A robot joint is held, when power fails, by a pin that drops into the path of a wheel on the motor shaft. This is that wheel.
- It sits loosely on a 20 mm shaft and is driven only by two friction rings, 21 inside and 27 outside, bonded to its faces.
- The pin is 3 mm thick, parallel to the shaft, 27 mm from its axis.
- The friction slips at 1.16 N m at most.
- The gear is 101:1, and the joint may turn less than 1° before the pin catches.
- A sensor stands 29.3 mm from the axis.
- 4,000 a year.

One degree at the joint is 101° at the motor. If the pin first lands on an arm, it drops in behind it and meets the next one, so a full pitch can pass. With three arms that is 120°, which is too much; with four it is 90°, or 0.89° at the joint.

The arms end at 28.3 mm, past the pin's centre and 1 mm clear of the sensor. The pin's force is 1.16 / 0.027 = 43 N. Where the 2 mm root fillet ends, 12 mm inside the pin, a section 4 wide and 1.5 thick sees about 130 MPa. Hardened C45 carries that, and its edges stand up to the pin's blows.

The hub is 27 mm across, to back the friction rings fully, and its 20.3 mm bore lets it slip round the shaft. The shape is flat, so it is cut from 1.5 mm sheet. Tip corners are rounded 0.8 mm.

The part in CadQuery (millimetres):

```python
"""Large brake star wheel."""

import math
import cadquery as cq

STAR_T, STAR_ARMS, STAR_ARM_W = 1.5, 4, 4

journal, pin_r = 20, 27
star_r = pin_r + 1.3

hub = journal / 2 + 3.5
tip_x = math.sqrt(star_r**2 - (STAR_ARM_W / 2) ** 2)

arm = (
    cq.Workplane("XY")
    .moveTo(0, -STAR_ARM_W / 2)
    .lineTo(tip_x, -STAR_ARM_W / 2)
    .threePointArc((star_r, 0), (tip_x, STAR_ARM_W / 2))
    .lineTo(0, STAR_ARM_W / 2)
    .close()
    .extrude(STAR_T)
)

wheel = cq.Workplane("XY").circle(hub).extrude(STAR_T)
for i in range(STAR_ARMS):
    wheel = wheel.union(arm.rotate((0, 0, 0), (0, 0, 1), i * 360 / STAR_ARMS))

wheel = wheel.edges("|Z").filter(lambda e: math.hypot(e.Center().x, e.Center().y) < hub + 0.1).fillet(2)
wheel = wheel.edges("|Z").filter(lambda e: math.hypot(e.Center().x, e.Center().y) > star_r - 0.1).fillet(0.8)
wheel = wheel.cut(cq.Workplane("XY").circle(journal / 2 + 0.15).extrude(STAR_T))

result = wheel
```
